The middle of a servo case, 40.5 x 20 mm, lies between a cover at z = 4.1 and an upper case at z = 11.1 (z from the underside, x from the middle). It carries a 15 x 14 mm motor at x -11.45, face at z 15.3, with a 5 mm pilot and M1.6 threads at y ±5; an 11 mm potentiometer hung from z 10.7 at x 12, with a 3.2 mm bush and screws at x 5, y ±5.8; a 6 mm bore bearing round that bush at z 12.6 to 15.1; and gear pins in 4.0 and 3.4 mm bushes at x 2.2 and -5. The upper case's shaft seats must line up with these. At stall the bearing takes 150 N sideways and the middle pin 120 N. Four 2 mm screws pass at x = ±18.15, y = ±7.9. The upper case slips over the top of this part: it is 38.6 x 17.2 mm inside at the seam, so its end wall is at x = -19.3 inside. A board below, its top at z = 5.5, must be held down. 20,000 a year.

The lower seats of all the shafts should sit in one piece, and 20,000 a year pays for a mould. PBT-GF30 is stiff and takes up little water. Moulded positions are not close enough for small gears, so the shaft seats are milled and reamed afterwards, together with two 2.2 mm dowels that locate the upper case.

A 1.6 mm deck at z = 12.3 carries the bearing on a hollow boss, which widens into the deck through a short cone because the 150 N bends it there. The potentiometer's bush enters the same boss from below, so sensor and bearing share one axis.

The motor stands in a tower with a 0.8 mm wall and a 1.3 mm top that takes its screws. The can comes within 0.35 mm of the end wall, too little for a tower wall, so the tower is open on that side. The middle pin's bush sits in a 7.2 mm boss, tied to both side walls by a rib.

CAD program (CadQuery, mm):

```python
"""Middle case."""

import math
import cadquery as cq

LENGTH = 40.5
WIDTH = 20.0
CORNER_R = 1.5
LOWER_SEAM, UPPER_SEAM = 4.1, 11.1
SEAM_BREAK = 0.1
DRAFT = 0.6
WALL = 1.0  # step inside the walls, under the upper seam; also the ledges' width
ROOM_LENGTH, ROOM_WIDTH, ROOM_R = 38.6, 17.2, 0.5  # inside, at the seams
SPIGOT_PLAY = 0.1  # a side, at both seams
INSIDE_R = 0.3  # where the walls meet that step
LEAD_IN = 0.2  # mouths of seats and ends of spigots
SCREW_X, SCREW_Y = 18.15, 7.9
SCREW_CLEAR_D = 2.2
POST_R = 1.9  # corner posts round the screws
DOWEL_X, DOWEL_Y, DOWEL_D, DOWEL_LENGTH = -1.4, 7.2, 2.2, 2.0
DECK_Z, DECK_THICKNESS, BOSS_FOOT_R = 12.3, 1.6, 4.4  # the lower bearing's boss runs out into the deck
TOWER_TOP, TOWER_R, REAR_BOSS_D = 16.6, 8.45, 6.2
MOTOR_PLAY, PILOT_PLAY = 0.1, 0.03  # a side round the can; across the pilots of motor and sensor
TOWER_END_X = -15.9  # the tower is open toward the end wall, and stops short of the corner posts
BUSH_BOSS_D, BUSH_BOSS_Z = 7.2, 9.4
RIB, RIB_Z, LEDGE = 0.8, 9.7, 0.8
LEDGE_X = (2.2, 14.0)
SENSOR_BOSS_D, SENSOR_BOSS_TOP = 3.2, 15.6
OUTPUT_X = 12.0

BEARING_BORE, BEARING_WIDTH = 6.0, 2.5  # MR106
BEARING_Z = 12.6  # its underside in the servo
BEARING_TOP = BEARING_Z + BEARING_WIDTH
RING_LAND = 0.5
SNUG = 0.004  # play of the bearing on its boss and of both dowels in the upper case, so that the gearbox opens by hand


def centres(module, pinion_teeth, wheel_teeth):
    return module * (pinion_teeth + wheel_teeth) / 2


FIRST_MESH = (0.3, 10, 33)  # module, teeth of the pinion and of the wheel
FOURTH_MESH = (0.4, 10, 26)
FINAL_MESH = (0.4, 15, 34)
MIDDLE_X = OUTPUT_X - centres(*FINAL_MESH)
REAR_X = MIDDLE_X - centres(*FOURTH_MESH)
MOTOR_X = REAR_X - centres(*FIRST_MESH)
EDGE = 0.1  # countersinks of the bush seats, and spread of the round bosses toward their feet
BUSH_D, REAR_BUSH_D, REAR_SEAT_DEPTH = 4.0, 3.4, 2.0  # their reamed seats; the rear one runs on past the motor's face, for the reamer's lead
MOTOR_D = 15.0
MOTOR_FACE_Z = 15.3
MOTOR_NOSE_D = 5.0
MOTOR_SCREW_Y = 5.0
MOTOR_SCREW_CLEAR_D = 1.8
SENSOR_Z = DECK_Z - DECK_THICKNESS
SENSOR_BUSH_D = 3.2
SENSOR_EAR_X = -7.0
SENSOR_EAR_Y = 5.8
SENSOR_PILOT_D = 1.3
BOARD_Z = 4.7
BOARD_THICKNESS = 0.8
BOARD_PLAY = 0.15
SCREW_PLACES = [(sx * SCREW_X, sy * SCREW_Y) for sx in (-1, 1) for sy in (-1, 1)]
POST_PLACES = [(sx * (SCREW_X + POST_R), sy * (SCREW_Y + POST_R)) for sx in (-1, 1) for sy in (-1, 1)]
DOWEL_PLACES = [(DOWEL_X, sy * DOWEL_Y) for sy in (-1, 1)]
MOTOR_SCREW_PLACES = [(MOTOR_X, sy * MOTOR_SCREW_Y) for sy in (-1, 1)]
SENSOR_SCREW_PLACES = [(OUTPUT_X + SENSOR_EAR_X, sy * SENSOR_EAR_Y) for sy in (-1, 1)]


def slope(height, degrees=DRAFT):
    return height * math.tan(math.radians(degrees))


def facing_up(z):
    return cq.Workplane("XY", origin=(0, 0, z))


def turned(points, x=0.0, y=0.0):
    """A solid through (radius, z) points, revolved about the upright at x, y."""
    return (
        cq.Workplane("XZ", origin=(x, y, 0))
        .polyline(points)
        .close()
        .revolve(360, (0, 0, 0), (0, 1, 0))
    )


def post_outline(inset=0.0):
    size = 4 * POST_R + 2 * inset
    return cq.Sketch().rect(size, size).vertices().fillet(POST_R + inset)


def room_outline(inset, room_r):
    """The inside of the case in plan, between the four corner posts."""
    return (
        cq.Sketch()
        .rect(ROOM_LENGTH - 2 * inset, ROOM_WIDTH - 2 * inset)
        .push(POST_PLACES)
        .face(post_outline(inset), mode="s")
        .reset()
        .vertices("<X or >X or <Y or >Y")
        .fillet(room_r)
        .reset()
    )


def room_block(start, end, inset=0.0):
    """That outline as a solid, which narrows by the draft from the height start toward end."""
    height = end - start
    narrowing = slope(height)
    foot = room_outline(inset, ROOM_R)
    head = room_outline(inset + narrowing, ROOM_R - narrowing)
    return (
        facing_up(start)
        .placeSketch(foot, head.moved(cq.Location((0, 0, height))))
        .loft(ruled=True)
    )


def motor_room():
    """The hollow of the middle case: board room, sensor room under the deck, and the motor's pocket."""
    step_z, inset = UPPER_SEAM - WALL, WALL + SPIGOT_PLAY
    room = room_block(LOWER_SEAM, step_z).faces(">Z").edges().fillet(INSIDE_R)
    posts = (
        facing_up(step_z)
        .pushPoints(POST_PLACES)
        .placeSketch(post_outline(inset))
        .extrude(SENSOR_Z - step_z, taper=-DRAFT)
    )
    sensor_room = (
        facing_up(step_z)
        .rect(ROOM_LENGTH - 2 * inset, ROOM_WIDTH - 2 * inset)
        .extrude(SENSOR_Z - step_z, taper=DRAFT)
        .cut(posts)
    )
    depth, top_r = MOTOR_FACE_Z - BUSH_BOSS_Z, MOTOR_D / 2 + MOTOR_PLAY
    pocket = turned(
        [(0, BUSH_BOSS_Z), (top_r + slope(depth), BUSH_BOSS_Z), (top_r, MOTOR_FACE_Z), (0, MOTOR_FACE_Z)],
        MOTOR_X,
    )
    # boss of the pin bush, tied to both walls by a rib
    boss = turned(
        [(0, BUSH_BOSS_Z), (BUSH_BOSS_D / 2, BUSH_BOSS_Z), (BUSH_BOSS_D / 2 + EDGE, DECK_Z), (0, DECK_Z)],
        MIDDLE_X,
    )
    rib = facing_up(RIB_Z).center(MIDDLE_X, 0).rect(RIB, WIDTH).extrude(DECK_Z - RIB_Z)
    # ledges that trap the board from above
    ledge_z = BOARD_Z + BOARD_THICKNESS + BOARD_PLAY
    ledge_height = UPPER_SEAM - BOARD_Z - WALL
    spread = 2 * slope(ledge_height)
    ledges = (
        facing_up(ledge_z + ledge_height)
        .workplane(invert=True)
        .pushPoints([(x, sy * ROOM_WIDTH / 2) for x in LEDGE_X for sy in (-1, 1)])
        .rect(WALL + spread, 2 * LEDGE + spread)
        .extrude(ledge_height, taper=DRAFT)
    )
    return room.union(sensor_room).union(pocket).cut(boss).cut(rib).cut(ledges)


def deck():
    """The deck, which is the spigot of the upper case, and on it the motor tower with the boss of the rear bush."""
    top = room_block(UPPER_SEAM, DECK_Z, SPIGOT_PLAY).faces(">Z").edges().chamfer(LEAD_IN)
    for x, r in ((MOTOR_X, TOWER_R), (REAR_X, REAR_BOSS_D / 2)):
        top_r = r - slope(TOWER_TOP - UPPER_SEAM)
        top = top.union(
            turned(
                [(0, UPPER_SEAM), (r, UPPER_SEAM), (top_r, TOWER_TOP - LEAD_IN), (top_r - LEAD_IN, TOWER_TOP), (0, TOWER_TOP)],
                x,
            )
        )
    end_plane = cq.Plane((TOWER_END_X, 0, UPPER_SEAM), (0, 1, 0), (1, 0, -slope(1)))
    return top.intersect(cq.Workplane(end_plane).rect(2 * WIDTH, 2 * WIDTH).extrude(LENGTH))


def dowels():
    return (
        facing_up(DECK_Z)
        .pushPoints(DOWEL_PLACES)
        .circle((DOWEL_D - SNUG) / 2)
        .extrude(DOWEL_LENGTH)
        .faces(">Z")
        .edges()
        .chamfer(LEAD_IN)
    )


def make_middle_case():
    boss_r = (BEARING_BORE - SNUG) / 2
    case = (
        facing_up(LOWER_SEAM)
        .placeSketch(cq.Sketch().rect(LENGTH, WIDTH).vertices().fillet(CORNER_R))
        .extrude(UPPER_SEAM - LOWER_SEAM, taper=DRAFT)
        .faces("<Z or >Z")
        .edges()
        .chamfer(SEAM_BREAK)
        .union(deck())
    )
    # boss of the lower bearing, round the sensor's bush
    case = case.union(
        turned(
            [(0, DECK_Z), (BOSS_FOOT_R, DECK_Z), (boss_r + RING_LAND, BEARING_Z), (boss_r, BEARING_Z),
             (boss_r, BEARING_TOP - LEAD_IN), (boss_r - LEAD_IN, BEARING_TOP), (0, BEARING_TOP)],
            OUTPUT_X,
        )
    )
    case = case.union(dowels())
    for x, y in SENSOR_SCREW_PLACES:
        case = case.union(
            turned(
                [(0, DECK_Z), (SENSOR_BOSS_D / 2 + EDGE, DECK_Z), (SENSOR_BOSS_D / 2, SENSOR_BOSS_TOP), (0, SENSOR_BOSS_TOP)],
                x,
                y,
            )
        )
    case = case.cut(motor_room())
    return (
        case.copyWorkplane(facing_up(BEARING_TOP))
        .pushPoints([(OUTPUT_X, 0)])
        .hole(SENSOR_BUSH_D + PILOT_PLAY, BEARING_TOP - SENSOR_Z)
        .copyWorkplane(facing_up(SENSOR_BOSS_TOP))
        .pushPoints(SENSOR_SCREW_PLACES)
        .hole(SENSOR_PILOT_D, SENSOR_BOSS_TOP - SENSOR_Z)
        .copyWorkplane(facing_up(DECK_Z))
        .pushPoints([(MIDDLE_X, 0)])
        .cskHole(BUSH_D, BUSH_D + 2 * EDGE, 90, DECK_Z - BUSH_BOSS_Z)
        .copyWorkplane(facing_up(TOWER_TOP))
        .pushPoints([(REAR_X, 0)])
        .cskHole(REAR_BUSH_D, REAR_BUSH_D + 2 * EDGE, 90, REAR_SEAT_DEPTH)
        .copyWorkplane(facing_up(TOWER_TOP))
        .pushPoints([(MOTOR_X, 0)])
        .hole(MOTOR_NOSE_D + PILOT_PLAY, 2 * WALL)
        .copyWorkplane(facing_up(TOWER_TOP))
        .pushPoints(MOTOR_SCREW_PLACES)
        .hole(MOTOR_SCREW_CLEAR_D, 2 * WALL)
        .copyWorkplane(facing_up(UPPER_SEAM))
        .pushPoints(SCREW_PLACES)
        .hole(SCREW_CLEAR_D, UPPER_SEAM)
    )


result = make_middle_case()
```
